- Holds the stator of a robot's elbow motor and joins the reducer to the motor's rear end shield.
- Datum: the reducer's flat back, lengths running rearward.
- The reducer has a spigot Ø115 × 3 and six M6 threads on a 128 circle.
- Stator: Ø115, laminations from 12 to 62 mm. Its winding stands out 6.5 more, up to Ø109.5, and its leads need 4.5 mm between that and the end shield.
- The end shield has a loose spigot, Ø111.4 × 3. Long M6 screws clamp shield and housing to the reducer.
- A socket, 32 wide and 13 long, passes through the wall at the rear end, midway between two screws.
- Peak torque is 23 N m. Heat and the protective earth must pass to the reducer.
- The finished drive enters its link through a Ø160 bore.
- 300 a year.

One bore does two jobs. At Ø115.05 it takes the bonded stator and also slides over the reducer's spigot, so both are centred by the same cut.

The bore ends at 62 mm in a shoulder, where the inside narrows to Ø111.5. The laminations stop there, and the end shield's spigot enters behind. The length of 76 mm leaves 7.5 behind the winding: 3 for that spigot and 4.5 for the leads.

Outside it is Ø140, well under the link's 160. That leaves 2.7 mm of wall outside the six Ø6.6 screw holes and 3.2 inside them. The holes run the full length, so the screws clamp the whole stack and the housing needs no threads.

The bond carries little: 23 N m at a radius of 57.5 mm is 400 N over 18,000 mm².

I turn it from 6061-T6 tube, which conducts heat well, and leave it bare for the earth. A notch 32 wide and 13 deep lets the socket through.

The model, in FreeCAD:

```python
"""Large motor housing."""

import math
import FreeCAD as App
import Part
from FreeCAD import Vector

CLEAR = {2.5: 2.9, 3: 3.4, 4: 4.5, 5: 5.5, 6: 6.6, 8: 9, 10: 11, 16: 18}

# Lengths run back from the reducer
d = 115  # stator
stack = 50
winding = 6.5  # overhang at each end
lead_room = 7.5
nose = 8  # the end of the reducer's input
housing_d = 140
inner_d = 111.5  # behind the stator's shoulder
tie_pcd = 128
tie_m = 6
socket = (32, 13, 19)  # width, height, length

start = nose + 4  # of the lamination stack
housing_l = start + stack + winding + lead_room


def ring(pcd, count, z=0.0, start=0.0):
    angles = [math.radians(start + 360 * k / count) for k in range(count)]
    return [Vector(pcd / 2 * math.cos(a), pcd / 2 * math.sin(a), z) for a in angles]


def outline(points):
    """A closed face through (radius, z); a third number chamfers that corner."""
    corners = [Vector(p[0], 0, p[1]) for p in points]
    path = []
    for i, corner in enumerate(corners):
        if len(points[i]) > 2:
            for other in (corners[i - 1], corners[(i + 1) % len(corners)]):
                path.append(corner + (other - corner).normalize() * points[i][2])
        else:
            path.append(corner)
    return Part.Face(Part.makePolygon(path + path[:1]))


def turned(profile):
    """The body of revolution about z of a profile of (radius, z)."""
    return outline(profile).revolve(Vector(0, 0, 0), Vector(0, 0, 1), 360)


def tie_places(z):
    return ring(tie_pcd, 6, z, 30)


def motor_housing_profile():
    """z runs back from the reducer. The stator is bonded in the bore that also centres the housing."""
    r, bore, inner, seat = housing_d / 2, d / 2 + 0.025, inner_d / 2, start + stack
    return [(bore, 0, 0.5), (r, 0, 0.5), (r, housing_l, 0.5), (inner, housing_l, 0.5), (inner, seat), (bore, seat)]


def motor_housing_holes():
    return [Part.makeCylinder(CLEAR[tie_m] / 2, housing_l + 2, p) for p in tie_places(-1)]


width, depth, _ = socket
notch = Part.makeBox(50, width, 2 * depth, Vector(housing_d / 2 - 25, -width / 2, housing_l - depth))

result = turned(motor_housing_profile()).cut([notch] + motor_housing_holes())
Part.show(result)
```
